The underframe of a moving aluminium platform is welded from 9.5 mm plates. Where three upright plates meet, a post joins them. One design has to serve every such corner.

Heights are measured from the platform's top face:
- The post starts under the top plate, at −47.6 mm.
- Two rim plates reach down to −140 mm. The third plate runs inward.
- Sloping floor plates meet the post between −137 and about −160 mm.

The directions of two neighbouring plates are as little as 28° apart. Each needs a 4.5 mm fillet on both sides where it meets the post. The post's axis is 102 mm from the nearest edge of the top plate.

A corner may carry a quarter of the payload at full acceleration, 20 kN. The platform should stay light. Indoor use; 84 posts a year.

A round post suits any set of angles, so one part fits all corners, and a tube gives it without machining. It is 6061-T6, like the plates welded to it, and sawn to length.

The diameter follows from the tightest corner. At 95.25 mm, plates 28° apart are 23 mm apart on the surface. Less one plate's thickness, about 14 mm is left between their faces, room for two 4.5 mm fillets. A 60 mm tube would leave about 5 mm.

The wall is 19 mm, twice the plates', so a weld on one side doesn't melt through. Its section of 4,560 mm² carries 20 kN at 4 MPa; strength isn't what decides here.

The post is 112 mm long and ends at −160 mm. That is 20 mm below the rim plates and gives the sloping floor something to be welded to. Both ends are cut square.

CAD program (CadQuery, mm):

```python
"""Rim post."""

import cadquery as cq

TOP_T = 47.625
POST_D = 95.25
POST_WALL = 19.05
POST_Z = -160

d = POST_D
wall = POST_WALL
bottom = POST_Z

result = (
    cq.Workplane("XY")
    .workplane(offset=bottom)
    .circle(d / 2)
    .circle(d / 2 - wall)
    .extrude(-TOP_T - bottom)
)
```
